- Floor of a walkway on which an operator stands to load and centre work. His shoes are oily and there are chips about.
- Datum: middle of one bay, on top of the steel frame.
- Frame: joists 63.5 wide, centred at x = ±725 and shared with the next bay. Inner beam from y = -373 to -309.5; outer beam from y = 353. Each joist has a tapped M6 hole for this bay, at (-707, -250) and (707, 250).
- A hood rail starts at y = 375.5 on the outer beam, and must stay free.
- Load: 1.5 kN, a person with tools, anywhere.
- Drives lie under some bays, so a fitter must be able to lift the floor out.
- Eight per machine, 48 a year.

The floor must not be slippery, must carry a person over a gap of 663 between the beams, and must lift out.

A plate of 4.76 S235 is strong enough. For a strip as wide as the gap, 1,500 x 663 / 4 over 663 x 4.76² / 6 gives about 99 MPa.

By itself it is too springy, though. Held up at its four edges, it sags 0.0165 x 1,500 x 663² / (210,000 x 4.76³ / 10.92), or 5.2, under a person in the middle. EN ISO 14122-2 allows 1/200 of the span, which is 3.3. Two flats 40 x 5, 600 long, are therefore welded on edge underneath at x = ±210, across the gap and between the lugs. The widest field is then 483, and sags about 2.5.

It measures 1,444 x 746. That leaves 6 between neighbours and 2.5 to the hood rail, and all four edges rest on the frame.

The grip comes from 256 lugs, 1.5 high, set at 45 degrees and turned the other way in each next row. They are pressed up from below, so none of them sticks out underneath. At 48 plates a year a turret press with one small lug tool is enough.

The lugs stop well short of the ends, so the countersinks lie in flat plate. Two sunk M6 screws near opposite corners keep the plate from sliding or turning, and are all that a fitter has to undo. The pattern of holes fits either way round, and so do the flats, which end 9.5 short of the inner beam.

It also needs a hold to lift it by. With its flats the plate weighs 42 kg, and its edges lie on the frame where no finger gets under them. It therefore has two tapped M8 holes for eye bolts, at x = ±680 on its middle line, clear of lugs and joists. Two fitters then lift 21 kg each, with a hook through each eye, and take the eye bolts out again so that nobody trips over them.

The part in FreeCAD (millimetres):

```python
"""Deck plate. The origin is in the middle of its upper face, 4.76 above the top of the frame."""

import FreeCAD as App
import Part
from FreeCAD import Vector


def both(half):
    return (-half, half)


SIDES = (-1, 1)
CLEAR = {4: 4.5, 5: 5.5, 6: 6.6, 8: 9, 10: 11, 12: 13.5, 16: 17.5, 20: 22, 24: 26, 30: 33}  # ISO 273
PLATE_5 = 4.76
LEAF_Y = 1858  # middle of the hood's leaves and tracks
DECK_IN = 1100
DECK_PLATE = 1450
DECK_LUG, DECK_LUG_PITCH, DECK_LUGS = (30, 6, 1.5), 42, (32, 16)  # chequer pattern: length and width of a lug's top, its height
DECK_OUT = LEAF_Y - 12
DECK_SCREW = (DECK_PLATE / 2 - 18, 250)  # from a plate's middle
DECK_EYE = (8, 680)  # threads for eye bolts: diameter, distance from a plate's middle
DECK_FLAT, DECK_FLAT_X = (5, 600, 40), 210  # flats on edge underneath: thickness, length, height


def block(xs, ys, zs):
    return Part.makeBox(xs[1] - xs[0], ys[1] - ys[0], zs[1] - zs[0], Vector(xs[0], ys[0], zs[0]))


DECK_SCREWS = [Vector(s * DECK_SCREW[0], s * DECK_SCREW[1], 0) for s in SIDES]
DECK_LUGS_AT = [App.Placement(Vector(DECK_LUG_PITCH * (i - (DECK_LUGS[0] - 1) / 2), DECK_LUG_PITCH * (k - (DECK_LUGS[1] - 1) / 2), 0),
                              App.Rotation(Vector(0, 0, 1), 45 + 90 * (k % 2)))
                for k in range(DECK_LUGS[1]) for i in range(k % 2, DECK_LUGS[0], 2)]


def make_runout_plate():
    # the smooth plate with its screw holes, before the lugs are pressed
    plate = block(both(DECK_PLATE / 2 - 3), both((DECK_OUT - DECK_IN) / 2), (-PLATE_5, 0))
    hole, head = CLEAR[6] / 2, 1.12 * 6
    down = Vector(0, 0, -1)
    for at in DECK_SCREWS:
        plate = plate.cut(Part.makeCone(head, hole, head - hole, at, down))  # 90 degree countersink
        plate = plate.cut(Part.makeCylinder(hole, PLATE_5 + 2, at + Vector(0, 0, 1), down))
    return plate


long, wide, high = DECK_LUG
# the wedge narrows along y, so it is turned to stand on its base
lug = Part.makeWedge(-long / 2 - high, 0, -wide / 2 - high, -wide / 2, -long / 2,
                     long / 2 + high, high, wide / 2 + high, wide / 2, long / 2)
lug.rotate(Vector(0, 0, 0), Vector(1, 0, 0), 90)

# chequer plate, embossed and not rolled
lugs = [lug.transformed(at.toMatrix()) for at in DECK_LUGS_AT]
dents = [s.translated(Vector(0, 0, -PLATE_5)) for s in lugs]
# M8 threads for eye bolts, drawn at their full diameter
eyes = [Part.makeCylinder(DECK_EYE[0] / 2, PLATE_5 + 2, Vector(s * DECK_EYE[1], 0, 1), Vector(0, 0, -1)) for s in SIDES]
# the flats are welded on once the lugs are pressed
thick, length, deep = DECK_FLAT
flats = [block((x - thick / 2, x + thick / 2), both(length / 2), (-PLATE_5 - deep, -PLATE_5)) for x in both(DECK_FLAT_X)]
plate = make_runout_plate().cut(dents + eyes).fuse(lugs + flats).removeSplitter()

result = plate
Part.show(result)
```
